This piston lifts a pallet truck's load in a single-acting cylinder of 45 mm bore, with oil at 100 bar below it and air above. It is fixed to a 35 mm ram that ends in a flat shoulder and an M12 stud 18 mm long, and carries a bought seal of 35 x 45 x 7 mm and a split guide strip of 40 x 45 x 9.7 mm; at the top of the stroke it stops against the cylinder's head, which has a 35 mm bore. It must never touch the honed bore with metal or leak oil to the air side, and 200 are needed a year.

Oil pressure pushes the piston against the ram's shoulder, so the thread only has to hold the two together. That allows a plain turned piece of C45 with a central M12 thread.

The thread is blind, 21 mm deep for the 18 mm stud. The stud can't bottom before the shoulder seats, and no oil can creep along the thread to the air side.

The seal's groove, 8 mm wide, lies next to the oil; the strip's groove, 10 mm wide, lies above it. Lands 4 mm wide stand below, between and above them, which makes the piston 30 mm long. The lands are 44.6 mm in diameter, 0.2 mm clear of the bore all round, so only seal and strip touch it. The top land outside the 35 mm bore is the face that meets the head.

The part in CadQuery (millimetres):

```python
"""Piston."""

import math
import cadquery as cq


def tan(degrees):
    return math.tan(math.radians(degrees))


BORE = 45
PISTON_LONG = 30
RAM_STUD = (12, 1.75)
PISTON_TAPPED = 21
SEAL_Z = 4
STRIP_Z = 16
PISTON_GROOVES = [(BORE - 10, SEAL_Z, SEAL_Z + 8), (BORE - 5, STRIP_Z, STRIP_Z + 10)]


def drilled(d, depth, thread, thread_depth):
    """What a drill, and a tap after it, take out of a blind hole that runs down from z = 0."""
    return (
        cq.Workplane("XZ")
        .polyline([
            (0, 0),
            (thread / 2, 0),
            (thread / 2, -thread_depth),
            (d / 2, -thread_depth),
            (d / 2, -depth),
            (0, -depth - d / 2 / tan(59)),
        ])
        .close()
        .revolve(360, (0, 0, 0), (0, 1, 0))
    )


def blind_thread(d, thread_depth, depth):
    return drilled({4: 3.3, 5: 4.2, 6: 5, 10: 8.5, 12: 10.3}[d], depth, d, thread_depth)


land = BORE - 0.4
piston = (
    cq.Workplane("XY")
    .circle(land / 2)
    .extrude(PISTON_LONG)
    .faces("<Z or >Z")
    .edges()
    .chamfer(0.5)
)
for d, z0, z1 in PISTON_GROOVES:
    groove = cq.Workplane("XY", origin=(0, 0, z0)).circle(BORE / 2 + 1).circle(d / 2).extrude(z1 - z0)
    piston = piston.cut(groove)

stud_hole = blind_thread(RAM_STUD[0], PISTON_TAPPED, PISTON_TAPPED + 3)
piston = piston.cut(stud_hole.translate((0, 0, PISTON_LONG)))

result = piston
```
